Six insulated leads lie loose in the motor room of a turbomolecular pump, round a Ø10 shaft sleeve that turns at 75,000 rpm, and they must never touch it. Counted from the pump base, the spinning motor cage ends at 47 mm, the end winding (bore Ø18) at 52 mm, and the room's roof is at 57 mm; a Ø16 hole leads up from there to 72 mm, where it opens into a Ø18 step that a bearing liner of bore Ø15 closes at 74 mm. The part is dropped in from above once the leads are laid, carries no load, and lives in a backing vacuum of 0.1 mbar at up to 80 °C; 1,200 are needed a year.

The sleeve's surface moves at 0.005 × 7,854 = 39 m/s, so the leads need a fixed wall between them and it. I turn this from PTFE rod: it insulates, gives off little gas and is too soft to chafe the leads. It is a tube from 49 to 73.8 mm. Its foot stands 3 mm inside the end winding, so a lead cannot simply slide under it, and 2 mm above the cage. The Ø12.5 bore leaves 1.25 mm round the sleeve, and the Ø15.8 outside passes the Ø16 hole. A Ø17.8 rim, 1.8 mm high, rests in the step and is kept there by the liner, with 0.2 mm of play. Warmed by 60 K, the rim grows about 17.8 × 60 × 0.00012 = 0.13 mm across, and the step allows 0.2 mm. The lowest 2 mm tapers to Ø13.8 and pushes leads aside on the way in.

The model, in CadQuery:

```python
"""Lead guard. It hangs under the liner, reaches into the end winding and walls the leads' slack off from the shaft."""

import cadquery as cq

LINER_Z = 74
GUARD_R, GUARD_BORE_R, GUARD_FOOT, GUARD_RIM_R, GUARD_SEAT_Z, GUARD_PLAY = 7.9, 6.25, 49, 8.9, 72, 0.1


def turned(profile):
    return cq.Workplane("XZ").polyline(profile).close().revolve(360, (0, 0, 0), (0, 1, 0))


GUARD_TOP = LINER_Z - 2 * GUARD_PLAY
GUARD_OUT = [(GUARD_R - 1, GUARD_FOOT), (GUARD_R, GUARD_FOOT + 2), (GUARD_R, GUARD_SEAT_Z), (GUARD_RIM_R, GUARD_SEAT_Z), (GUARD_RIM_R, GUARD_TOP)]

result = turned(GUARD_OUT + [(GUARD_BORE_R, GUARD_TOP), (GUARD_BORE_R, GUARD_FOOT)])
```
